Two of these run the length of the robot's chassis, 920 mm apart, and tie everything together. Measure from the front end, which butts against a 160 mm square cross tube that carries the stack lift.

- Sloping legs, 150 mm wide, are welded underneath at 520 and 1,720 mm.
- Cross members, 150 wide and 140 high, meet the inner side at 520, 1,720, 2,370 and 3,360 mm.
- The robot arm's pedestal stands on top from 1,250 to 2,090 mm, on a 10 mm plate along the centreline.
- The cabinet is held down by M8 screws on the top centreline at 2,570, 2,780, 2,990, 3,200 and 3,410 mm. Its floor ends at 3,530 mm.

The lift's overhang bends each beam by 15 kNm at the first leg; double that for rough ground. It works outdoors. We need 200 a year.

The worst section is over the first leg, at 30 kNm with shock. A 160 x 160 x 8 mm hollow section has a modulus of 222 cm³, so it sees 135 MPa, comfortable for S355. The 160 mm depth also matches the front cross tube, so the faces meet flush for welding, and it leaves 10 mm above and below the cross members for their seams.

The section is sawn square to 3,450 mm. That carries the beam 40 mm past the last cabinet screw and stays under the cabinet floor.

The cabinet's five screws go into M8 threads cut straight through the top wall. At 8 mm the wall gives one diameter of thread, so no nuts are needed inside a closed tube. Everything else is welded on and needs no holes. The beam is painted with the finished chassis.

No other part covers the rear end. Left open, it would let in rain and mud, which would rust the tube from inside, where the paint doesn't reach. So a 5 mm steel plate, 150 mm square, is welded all round over that end; at 3,455 mm it still lies under the cabinet floor. The plate laps 3 mm onto the tube's wall and leaves a 5 mm ledge for the seam. Its corners are rounded to 11 mm, which keeps that ledge round the tube's own 16 mm corners.

The part in build123d (millimetres):

```python
"""Long beam, drawn about the middle of its tube: z runs to the rear and y is up, so the front end is at z = -1725.

BEAM_X and FLOOR_BOLTS are places on the robot, where the beam's front end is at x = -970.
"""

import math
from functools import cache
from build123d import *

SIDES = (1, -1)
BEAM = 160
LONG_WALL = 8
BEAM_Y = 460
BEAM_X = (-970, 2480)
COLD_CORNER = 2
END_PLATE, END_PLATE_T = (150, 150, 11), 5  # closes the rear end: width, height and corner radius; thickness
FLOOR_BOLTS = [(1600 + 210 * k, s * BEAM_Y) for k in range(5) for s in SIDES]
TO_Y = Rot(-90, 0, 0)
HERE, CUT = Location(), Mode.SUBTRACT


def outline(*corners):
    """A face through corners (x, y) or (x, y, radius)."""
    runs = []
    for before, corner, after in zip((corners[-1], *corners), corners, (*corners[1:], corners[0])):
        point, radius = Vector(corner[:2]), corner[2] if len(corner) > 2 else 0
        back, on = (Vector(before[:2]) - point).normalized(), (Vector(after[:2]) - point).normalized()
        half = math.radians(back.get_angle(on)) / 2
        runs.append([point + back * (radius / math.tan(half)), point + (back + on).normalized() * (radius / math.sin(half) - radius), point + on * (radius / math.tan(half))] if radius else [point])
    edges = []
    for run, following in zip(runs, (*runs[1:], runs[0])):
        edges += [Edge.make_three_point_arc(*run)] if len(run) > 1 else []
        edges += [Edge.make_line(run[-1], following[0])] if (run[-1] - following[0]).length > 1e-6 else []
    return Face(Wire(edges))


def rectangle(width, height, radius=0, at=(0, 0)):
    return outline(*[(at[0] + a * width / 2, at[1] + b * height / 2, radius) for a, b in ((-1, -1), (1, -1), (1, 1), (-1, 1))])


def axis_of(at):
    return Plane(at).z_dir


def pad(face, start, end, at=HERE, mode=Mode.ADD):
    """Extrudes a sketch from start to end along the z axis of at."""
    extrude(at * Pos(0, 0, start) * face, end - start, dir=axis_of(at), mode=mode)


def holes(points, diameter, depth, at=HERE):
    """Holes that go down from the face at."""
    with Locations(*[at * Pos(*p) for p in points]):
        Cylinder(diameter / 2, depth, align=(Align.CENTER, Align.CENTER, Align.MAX), mode=CUT)


def box_tube(width, height, wall, length, corner=COLD_CORNER):
    """A length of hollow section, centred, along z."""
    with BuildPart() as part:
        pad(rectangle(width, height, corner * wall), -length / 2, length / 2)
        pad(rectangle(width - 2 * wall, height - 2 * wall, (corner - 1) * wall), -length / 2, length / 2, mode=CUT)
    return part.part


@cache
def make_long_beam():
    with BuildPart() as part:
        add(box_tube(BEAM, BEAM, LONG_WALL, BEAM_X[1] - BEAM_X[0]))
        pad(rectangle(*END_PLATE), 0, END_PLATE_T, Pos(0, 0, (BEAM_X[1] - BEAM_X[0]) / 2))  # welded all round
        holes([(x - sum(BEAM_X) / 2, 0) for x, y in FLOOR_BOLTS if y > 0], 8, LONG_WALL, Pos(0, BEAM / 2, 0) * TO_Y * Rot(0, 0, -90))
    return part.part


result = make_long_beam()
```
